- Front air intake of a floor-standing chiller. It carries the foam dust filter, and operators pull it off without tools to wash the foam, about monthly.
- Datum: x rearward from the front frame's face, y from the centre, z from the floor.
- It rests on the frame at x 0. Spring catches sit there at y ±228, z 152 and 448, for 6 mm ball studs with a 4 mm tapping thread 9 long. The studs must seat at x -2 for their balls to snap home. All four together let go at 20 to 60 N.
- Behind the frame is a finned coil, 378 wide, from z 91 to 497. A fan draws 1,500 m³/h through it. The coil keeps fingers from the fan.
- The foam is 6 thick, bends to shape, and is held by two 2.9 tapping screws on the centre line. It must stay in front of x 0.
- The panel above starts at z 519, the floor pan's underside is at z 78, and the cabinet is 484 wide.
- Yearly quantity: 1,500.

The grille must hold a filter, snap on and off, and barely hinder the air. Slats, bosses and frame in one piece are a job for injection moulding, and I choose ABS. Everything draws along x, so the tool needs no slides.

Eleven slats stand 42.2 apart. With 4.5 at their front lips they leave ten gaps of 37.7. Across the opening, less two ribs, that is 10 × 37.7 × 437 = 0.165 m², more than the coil's 0.153. Gaps this wide are allowed because the coil guards the fan. The inner slats thin from 3.7 to 2.9 toward the rear, which frees them from the tool. Two upright ribs at y ±88 cut their longest free span to about 172.

The front wall is bowed, 41 deep in the middle and 23 at the sides, and the slats' lips stand 2 ahead of it. The slats end 16 behind its face and foam of 6 makes 22, so with the fan at rest the foam is about 1.5 clear of the frame even at the sides.

Two screws alone don't keep the foam there once the fan runs. The air meets it at about 2.5 m/s, and even 10 Pa across it is 1.6 N on a limp sheet: without a backing it sags through the frame's window, 378 x 390, onto the coil, 4 past x 0. So I ask the filter's designer for a backing of welded stainless wire mesh, 12.7 pitch with 1.6 wires, bent to a radius of 1,587 to follow the bow. It has 33 openings each way, which makes it 421 wide and high and puts an opening at each screw. The same two screws hold it, with washers of 14. The mesh is 3.2 thick and about 1.8 clear of the frame at its side edges; if it is drawn back, it rests on the frame beside the window, and the foam stays in front of x 0. It is 76% open and costs the air under 2 Pa.

The screws must be 19 long. Washer, mesh and foam take 1 + 3.2 + 6 = 10.2 of that, and almost 9 are left in the bosses, whose holes are 12 deep.

The ball studs screw into four bosses of 8 with holes of 3.3, close to the side walls, where a hand pulls.

The model, in FreeCAD:

```python
"""Grille."""

import math
import FreeCAD as App
import Part
from FreeCAD import Vector

HALF = 242
PAN_T = 2
FLOOR = 80
WAIST = 519
PAN_UNDER = FLOOR - PAN_T
FRONT_X = -16
DRAFT = 0.75
LEAN = math.tan(math.radians(DRAFT))
GRILLE_SIDE, GRILLE_NOSE, SLAT_DEPTH, SLAT_T = -23, -41, 16, 4.5
GRILLE_HALF, GRILLE_Z, GRILLE_WALL, GRILLE_RIB, GRILLE_OPEN = HALF - 2, (PAN_UNDER, WAIST - 0.5), 3, 88, 222
SLAT_ZS = [89.5 + 42.2 * k for k in range(11)]
BOW_R = (GRILLE_HALF ** 2 + (GRILLE_SIDE - GRILLE_NOSE) ** 2) / (2 * (GRILLE_SIDE - GRILLE_NOSE))
BOW_CENTRE = Vector(GRILLE_NOSE + BOW_R, 0, 0)
UP = Vector(0, 0, 1)
FILTER_SCREWS = (96.5, 504.5)
STUD_ZS = (152, 448)
BALL_STUDS = [(y, z) for y in (-228, 228) for z in STUD_ZS]


def block(xs, ys, zs):
    return Part.makeBox(*(abs(b - a) for a, b in (xs, ys, zs)), Vector(min(xs), min(ys), min(zs)))


def rounds(x, spots, d, depth, taper=0):
    """Cylinders or cones along x, at the (y, z) spots; a positive taper narrows them."""
    start, length = d / 2, abs(depth)
    end = start - length * math.tan(math.radians(taper))
    way = Vector(math.copysign(1, depth), 0, 0)
    if taper == 0:
        return [Part.makeCylinder(start, length, Vector(x, y, z), way) for y, z in spots]
    return [Part.makeCone(start, end, length, Vector(x, y, z), way) for y, z in spots]


def polygon(points):
    return Part.Face(Part.makePolygon(points + points[:1]))


def bow(front, half, back=0, spline=False):
    """The grille's plan: its bowed front moved back by front, out to half on each side."""
    corner = half + GRILLE_SIDE * LEAN
    end = BOW_CENTRE.x - math.sqrt((BOW_R - front) ** 2 - corner ** 2)
    points = [Vector(end, corner, 0), Vector(GRILLE_NOSE + front, 0, 0), Vector(end, -corner, 0)]
    if spline:
        curve = Part.BSplineCurve()
        curve.interpolate(points)
    else:
        curve = Part.Arc(*points)

    # Corner round: its centre lies at the same distance from the side and the front
    radius = 8 - front
    along = Vector(back - end, half - corner, 0).normalize()
    inward = Vector(along.y, -along.x, 0)
    near, far = 0.0, 2.0 * radius
    for _ in range(60):
        t = (near + far) / 2
        centre = points[0] + along * t + inward * radius
        touch = curve.value(curve.parameter(centre))
        if touch.distanceToPoint(centre) < radius:
            near = t
        else:
            far = t
    leave = centre - inward * radius
    middle = centre + ((touch - centre) + (leave - centre)).normalize() * radius

    def flip(p):
        return Vector(p.x, -p.y, p.z)

    rear = Vector(back, half, 0)
    edges = [
        curve.toShape(curve.parameter(touch), curve.parameter(flip(touch))),
        Part.Arc(flip(touch), flip(middle), flip(leave)).toShape(),
        Part.LineSegment(flip(leave), flip(rear)).toShape(),
        Part.LineSegment(flip(rear), rear).toShape(),
        Part.LineSegment(rear, leave).toShape(),
        Part.Arc(leave, middle, touch).toShape(),
    ]
    return Part.Face(Part.Wire(edges))


def bowed(section, half):
    """Swings a section of (depth behind the front, z) along the bow, out to half on each side."""
    angle = math.degrees(half / BOW_R)
    shape = polygon([Vector(GRILLE_NOSE + depth, 0, z) for depth, z in section])
    return shape.rotated(BOW_CENTRE, UP, -angle).revolve(BOW_CENTRE, UP, 2 * angle)


def grille_body(inset):
    """The grille's outside, or with inset its hollow; the top falls and the bottom rises toward the front."""
    low, high = GRILLE_Z
    body = bow(inset, GRILLE_HALF - inset).translated(Vector(0, 0, low)).extrude(Vector(0, 0, high - low))
    profile = [(0, low + inset), (0, high - inset), (FRONT_X, high - inset - 0.3), (GRILLE_NOSE - 3, SLAT_ZS[-1] + 1 - inset),
               (GRILLE_NOSE - 3, low + 6 + inset)]
    return body.common(polygon([Vector(x, HALF, z) for x, z in profile]).extrude(Vector(0, -2 * HALF, 0)))


first, last, root, tip = SLAT_ZS[0], SLAT_ZS[-1], SLAT_T / 2 - 0.4, SLAT_T / 2 - 0.8

# The nose's upper half, turned over for the lower one
upper = bow(-2, HALF - 0.1, -GRILLE_WALL, spline=True).extrude(Vector(0, 0, SLAT_T / 2))
upper = upper.makeFillet(1.9, [e for e in upper.Edges
                               if e.CenterOfMass.z > SLAT_T / 2 - 0.01 and e.CenterOfMass.x < -GRILLE_WALL - 1])
inside = bow(GRILLE_WALL + 0.3, GRILLE_HALF - 1).translated(Vector(0, 0, -SLAT_T)).extrude(Vector(0, 0, 2 * SLAT_T))
upper = upper.cut(inside)
nose = upper.fuse(upper.rotated(Vector(0, 0, 0), Vector(1, 0, 0), 180)).removeSplitter()

blade = bowed([(1, -root), (SLAT_DEPTH, -tip), (SLAT_DEPTH, tip), (1, root)], GRILLE_OPEN + 8)

x = BOW_CENTRE.x - math.sqrt(BOW_R ** 2 - GRILLE_RIB ** 2)
flank = [(x - 1, tip), (x + GRILLE_WALL, root), (x + SLAT_DEPTH - 0.5, tip)]
rib = polygon([Vector(u, GRILLE_RIB + s * v, first) for s in (-1, 1) for u, v in flank[::-s]]).extrude(Vector(0, 0, last - first))
ribs = [rib, rib.mirror(Vector(0, 0, 0), Vector(0, 1, 0))]

grille = grille_body(0).cut(grille_body(GRILLE_WALL))
grille = grille.cut(block((-60, -10), (-GRILLE_OPEN, GRILLE_OPEN), (first, last - 2)))
grille = grille.multiFuse([block((-GRILLE_WALL, 0), (s * (GRILLE_HALF - 1), s * HALF), (GRILLE_Z[0] + 0.5, GRILLE_Z[1] - 0.5))
                           for s in (-1, 1)])
grille = grille.multiFuse([nose.translated(Vector(0, 0, z)) for z in SLAT_ZS])
grille = grille.multiFuse([blade.translated(Vector(0, 0, z)) for z in SLAT_ZS[1:-1]])
grille = grille.multiFuse(ribs)

# Bosses for the filter's screws and the ball studs
seat, spots = GRILLE_NOSE + SLAT_DEPTH - 0.1, [(0, z) for z in FILTER_SCREWS]
grille = grille.multiFuse(rounds(GRILLE_NOSE + 0.5, spots, 14, GRILLE_WALL))
grille = grille.multiFuse(rounds(seat, spots, 6, GRILLE_WALL - SLAT_DEPTH, taper=-1))
grille = grille.multiFuse(rounds(-2, BALL_STUDS, 8, -20.5, taper=-DRAFT))
for hole in rounds(seat, spots, 2.4, -12, taper=0.5) + rounds(-2, BALL_STUDS, 3.3, -18, taper=0.5):
    grille = grille.cut(hole)

result = grille.removeSplitter()
Part.show(result)
```
